This is the middle of a small servo's case, clamped between two plastic parts, and the way out for the motor's heat. Datum: centre of its lower face, z up.

- Outside 40.5 x 20 mm with R1 corners, 15.5 mm high, flush with its neighbours.
- Motor can: 17 mm diameter, axis at x = -9.36, filling z = -3 to 15. It gives off 3.3 W at the working load and is already located by the part above.
- Upper part: a lip of 38.7 x 18.2 mm reaches down 0.7 mm and locates the sleeve.
- Lower part: four spigots, 3.3 mm diameter and 0.7 mm high, at (±17.75, ±7.5). A 2 mm screw runs up through each.
- Two 2.6 mm pillars pass through at (6, ±7.25). An 11.5 mm square sensor hangs 6 mm down from the top at x = 10.
- Visible: a gold colour that doesn't rub off.
- Share of the servo's mass: 10 g at most.
- 50,000 a year.

Heat, colour and mass together point to aluminium. Nearly every feature runs straight through, so I extrude 6063 and saw it to length. It takes a clear gold anodise, which silicon-rich casting alloys don't.

The walls are 1.3 mm. A cradle grows out of them round the can and is left 0.25 mm undersize on the radius, then bored to 17.3 mm. The 0.15 mm gap is for heat-sink paste; a closer bore would locate the motor a second time. The cradle stays open toward the end wall.

At the motor end the inner corners, at R1.2, are the screw channels. At the other end the screws run in C-shaped channels that open inward, so the die needs no separate thin core for them.

Milling adds a rebate 0.9 mm deep with 0.1 mm of play round the lip, and 3.5 mm seats for the spigots. The section of about 195 mm² makes 3 cm³, or 8 g.

CAD program (FreeCAD, mm):

```python
"""Sleeve."""

import math

import FreeCAD as App
import Part
from FreeCAD import Vector

LENGTH, WIDTH, CORNER_R = 40.5, 20, 1
SLEEVE_H = 15.5
WALL = 1.3
LEAD_IN = 0.3
SCREW_X = 17.75
SCREW_Y = 7.5
SLEEVE_SEAT_D = 3.5
CORNERS = [(sx * SCREW_X, sy * SCREW_Y) for sx in (1, -1) for sy in (1, -1)]
REBATE_RIM, REBATE_H, REBATE_R = 0.8, 0.9, 1.7
CRADLE_D, CRADLE_LEAD_IN = 17.3, 0.4  # freer than the upper part's lip, which locates the sleeve; heat-sink paste fills the gap to the can
CRADLE_STOCK, CRADLE_WALL, CRADLE_HORN = 0.25, 1.2, 6
CHANNEL_D, CHANNEL_WALL, CHANNEL_MOUTH, PROFILE_R = 2.4, 1.1, 1.6, 0.4
STAGES = [(0.22, 12, 64), (0.3, 12, 48), (0.3, 12, 48), (0.4, 13, 42)]
CENTRES = [m * (pinion + wheel) / 2 for m, pinion, wheel in STAGES]
OUTPUT_X = 10
CENTRE_X = OUTPUT_X - CENTRES[3]
MOTOR_X = CENTRE_X - CENTRES[0]


def plan(length, width, corner_r, height, z=0):
    """A block with rounded upright edges, centred on the Z axis."""
    block = Part.makeBox(length, width, height, Vector(-length / 2, -width / 2, z))
    return block.makeFillet(corner_r, [e for e in block.Edges if e.BoundBox.ZLength > height / 2])


def seat(diameter, depth, lead_in=LEAD_IN):
    """A round seat that runs up from z = 0, with a chamfer at its mouth."""
    mouth = Part.makeCone(diameter / 2 + lead_in, diameter / 2, lead_in)
    bore = Part.makeCylinder(diameter / 2, depth - lead_in, Vector(0, 0, lead_in))
    return mouth.fuse(bore)


def sleeve_section():
    """The extruded section: a tube with a motor cradle and corner channels for the screws."""
    motor = Vector(MOTOR_X, 0, 0)
    cradle = Part.makeCylinder(CRADLE_D / 2 + CRADLE_WALL, SLEEVE_H, motor)
    cradle = cradle.cut(Part.makeCylinder(CRADLE_D / 2 - CRADLE_STOCK, SLEEVE_H, motor))
    cradle = cradle.cut(Part.makeBox(LENGTH, 2 * WIDTH, SLEEVE_H, Vector(MOTOR_X - CRADLE_HORN - LENGTH, -WIDTH, 0)))

    port = Part.makeCylinder(CHANNEL_D / 2, SLEEVE_H).fuse(
        Part.makeBox(CHANNEL_D + CHANNEL_WALL, CHANNEL_MOUTH, SLEEVE_H, Vector(0, -CHANNEL_MOUTH / 2, 0))
    )

    voids = plan(LENGTH - 2 * WALL, WIDTH - 2 * WALL, CHANNEL_D / 2, SLEEVE_H).cut(cradle)
    for side in (1, -1):
        screw = Vector(SCREW_X, side * SCREW_Y, 0)
        voids = voids.cut(Part.makeCylinder(CHANNEL_D / 2 + CHANNEL_WALL, SLEEVE_H, screw))
        voids = voids.fuse(port.rotated(Vector(0, 0, 0), Vector(0, 0, 1), -side * 135).translated(screw))

    section = plan(LENGTH, WIDTH, CORNER_R, SLEEVE_H).cut(voids).removeSplitter()
    return section.makeFillet(PROFILE_R, sharp_corners(section))


def sharp_corners(shape):
    """The upright edges where two faces meet at an angle."""
    corners = []
    for edge in shape.Edges:
        if edge.BoundBox.ZLength < SLEEVE_H / 2:
            continue
        normals = [
            face.normalAt(*face.Surface.parameter(edge.CenterOfMass))
            for face in shape.Faces
            if any(edge.isSame(e) for e in face.Edges)
        ]
        if len(normals) == 2 and normals[0].cross(normals[1]).Length > math.sin(math.radians(10)):
            corners.append(edge)
    return corners


sleeve = sleeve_section()

rebate_l, rebate_w = LENGTH - 2 * REBATE_RIM, WIDTH - 2 * REBATE_RIM
sleeve = sleeve.cut(plan(rebate_l, rebate_w, REBATE_R, REBATE_H, SLEEVE_H - REBATE_H)).removeSplitter()
rim_edges = [
    e
    for e in sleeve.Edges
    if e.BoundBox.ZMin > SLEEVE_H - 0.01
    and abs(e.CenterOfMass.x) < rebate_l / 2 + 0.01
    and abs(e.CenterOfMass.y) < rebate_w / 2 + 0.01
]
sleeve = sleeve.makeChamfer(LEAD_IN, rim_edges)

cradle_seat = seat(CRADLE_D, SLEEVE_H, CRADLE_LEAD_IN).rotated(Vector(0, 0, 0), Vector(1, 0, 0), 180)
sleeve = sleeve.cut(cradle_seat.translated(Vector(MOTOR_X, 0, SLEEVE_H - REBATE_H)))
for x, y in CORNERS:
    sleeve = sleeve.cut(seat(SLEEVE_SEAT_D, REBATE_H).translated(Vector(x, y, 0)))

result = sleeve.removeSplitter()
Part.show(result)
```
